- The catch of a robot joint's power-off brake: it rises between the arms of a steel star and stops the rotor.
- Datum: top of its bronze guide. The guide has an 8 mm bore, 10 long, closed at the bottom but for a 1.5 mm air vent, 2.5 mm off the axis. It is pressed into its plate with 0.03 mm of interference, and half of that comes off the bore.
- With power, a 2 mm rod holds the pin down, its top level with the guide. It must not touch the floor.
- Without power, a spring lifts it 2.5 mm. The star's arms pass from 0.7 to 2.2 mm above the guide.
- Spring: 3 mm outside, standing on the floor at the centre. It needs 6.5 mm of length with the pin down, and pushes 2.4 N falling to 1.6.
- Blow from an arm: 510 N, about 1.5 mm above the guide.
- It must slide freely for years. Three per robot, 150 a year.

A hard star edge strikes this pin, so its surface must be harder than common steel. It is turned from O1 drill rod, hardened, and ground to 7.94 mm, which gives 0.06 mm of play in the 8 mm bore, and about 0.045 mm once the guide is pressed in.

The length is 9.5 mm, so it stays 0.5 mm off the floor when pushed down. Raised, its top is 2.5 mm above the guide and covers the star's full thickness, and 7 mm remain guided.

The spring stands in a 3.3 mm hole, 6 deep, which with the 0.5 mm gap gives it the 6.5 mm it needs. The top 3.5 mm stay solid, so the section at the guide's mouth is full when the arm hits. There 510 x 1.5 = 765 N mm bends it with only 16 MPa. Small chamfers at both ends keep the edges from scraping the bronze.

The model, in FreeCAD:

```python
"""Large brake pin."""

import FreeCAD as App
import Part
from FreeCAD import Vector

PIN_PLAY = 0.06
PIN_LIFT = 0.5
PIN_HOLLOW = (3.3, 6)

pin = (32.5, 8, 10)  # the brake pin's radius from the axis, its diameter, its guide's length
pin_long = pin[2] - PIN_LIFT

stock = 0.0

r, hollow = (pin[1] - PIN_PLAY) / 2 + stock, PIN_HOLLOW[0] / 2

p = Part.makeCylinder(r, pin_long, Vector(0, 0, -pin_long))
for z, chamfer in ((-pin_long, 0.3 + stock), (0, 0.2 + stock)):
    rim = [e for e in p.Edges if abs(e.BoundBox.ZMin - z) < 1e-3 and abs(e.BoundBox.ZMax - z) < 1e-3]
    p = p.makeChamfer(chamfer, rim)
p = p.cut(Part.makeCylinder(hollow, PIN_HOLLOW[1], Vector(0, 0, -pin_long)))

result = p
Part.show(result)
```
